Inside a drone's hub, six posts hold two plates apart around the power board, and carry a deck with the flight controller.

- The plates' inner faces are 50 mm apart.
- From below, an M4 x 10 screw comes through a 2.5 mm plate.
- From above, an M4 x 12 screw comes through the 2.5 mm plate and the 2.5 mm deck. It is undone whenever the deck is taken off.
- Both screws lie on the post's axis.
- Leads and the board leave a free circle of 20 mm round that axis.
- The load is light: the deck with about 0.1 kg of electronics, and a hand leaning on it. Some spray mist may get in.
- Yearly need: 720.

The length is the only size that must be true, since it sets the plates' distance: 50 mm, faced square at both ends. The rest can stay as the bar comes. I saw 8 mm bright 6061-T6 bar, then face and tap it on the lathe.

After the sheets, the lower screw reaches 7.5 mm into the post and the upper one 7 mm. M4 threads 8.5 mm deep take both without bottoming, and the core holes run two pitches further for the tap. The middle stays solid.

An 8 mm post leaves 2 mm of metal round an M4 thread and sits well inside the free circle. Both ends are alike, so it cannot be fitted upside down. Anodising protects it from the mist.

The part in build123d (millimetres):

```python
"""Standoff."""

from build123d import *

PITCH = {3: 0.5, 4: 0.7, 5: 0.8, 6: 1, 12: 1.5}
CORE = {3: 2.5, 4: 3.3, 5: 4.2, 6: 5, 12: 10.5}  # tap drills
HUB_GAP = 50
STANDOFF_D = 8
STANDOFF_THREAD = 8.5
CUT = Mode.SUBTRACT


def barrel(d, start, end, spots=((0, 0),), plane=Plane.XY, mode=Mode.ADD):
    """Round bosses from start to end along the plane's normal."""
    with BuildSketch(plane.offset(start)) as sketch:
        with Locations(*spots):
            Circle(d / 2)
    extrude(sketch.sketch, amount=end - start, mode=mode)


def hole(d, start, end, spots=((0, 0),), plane=Plane.XY):
    barrel(d, start, end, spots, plane, CUT)


def tapped(size, mouth, bottom, spots=((0, 0),), plane=Plane.XY):
    """Blind threads; the core hole runs two pitches further."""
    hole(size, mouth, bottom, spots, plane)
    hole(CORE[size], mouth, bottom + (2 if bottom > mouth else -2) * PITCH[size], spots, plane)


with BuildPart() as post:
    barrel(STANDOFF_D, 0, HUB_GAP)
    tapped(4, 0, STANDOFF_THREAD)
    tapped(4, HUB_GAP, HUB_GAP - STANDOFF_THREAD)

result = post.part
```
